Two of these hold a 3.6 kg touch display against the inside of a steel door, one across each row of its VESA 100 holes, which take M4 screws 100 mm apart. Each bar ends on two welded posts with 3.2 mm pilot holes for 4.2 mm tapping screws, 352 mm apart and centred on the display, whose back lies flush with the posts. A hard touch near the display's edge levers up to 50 N onto one bar, pushing it away from the door; the place is dry and indoors, and 400 are needed a year.

Since posts and display end at one level, a flat strip does the job without a fold: mild steel, laser cut and zinc plated. It is 370 x 30 x 3 mm, with 4.8 mm holes for the posts and 4.5 mm holes for the display.

The 50 N arrives as 25 N at each display screw, 126 mm from the post. That makes 3,150 N mm, and on the section left beside a hole, 25.5 x 3 mm, it gives 82 MPa against a yield of 235. The middle gives way by about 2.9 mm at that push. In 2 mm sheet it would be nearly 10 mm, which a customer would feel, so I stay at 3.

The part in FreeCAD (millimetres):

```python
"""Touch bar."""

import FreeCAD as App
import Part
from FreeCAD import Vector


def about(middle, size):
    return (middle - size / 2, middle + size / 2)


CLEAR = {3: 3.4, 4: 4.5, 5: 5.5, 6: 6.6, 8: 9}
TAPPING_CLEAR = 4.8
BAR_T = 3
BAR_W = 30
TOUCH_VESA = 100
TOUCH_POSTS = 352


def pad(w, h, t, r):
    """A plate centred on the origin, its upright edges rounded."""
    plate = Part.makeBox(w, h, t, Vector(-w / 2, -h / 2, 0))
    upright = [e for e in plate.Edges if abs(e.BoundBox.ZLength - t) < 0.01]
    return plate.makeFillet(r, upright)


def bores(xs, d):
    return [Part.makeCylinder(d / 2, BAR_T + 2, Vector(x, 0, -1)) for x in xs]


posts = TOUCH_POSTS
vesa = TOUCH_VESA
thread = 4

bar = pad(posts + 18, BAR_W, BAR_T, 4)
bar = bar.cut(bores(about(0, posts), TAPPING_CLEAR))
bar = bar.cut(bores(about(0, vesa), CLEAR[thread]))

result = bar
Part.show(result)
```
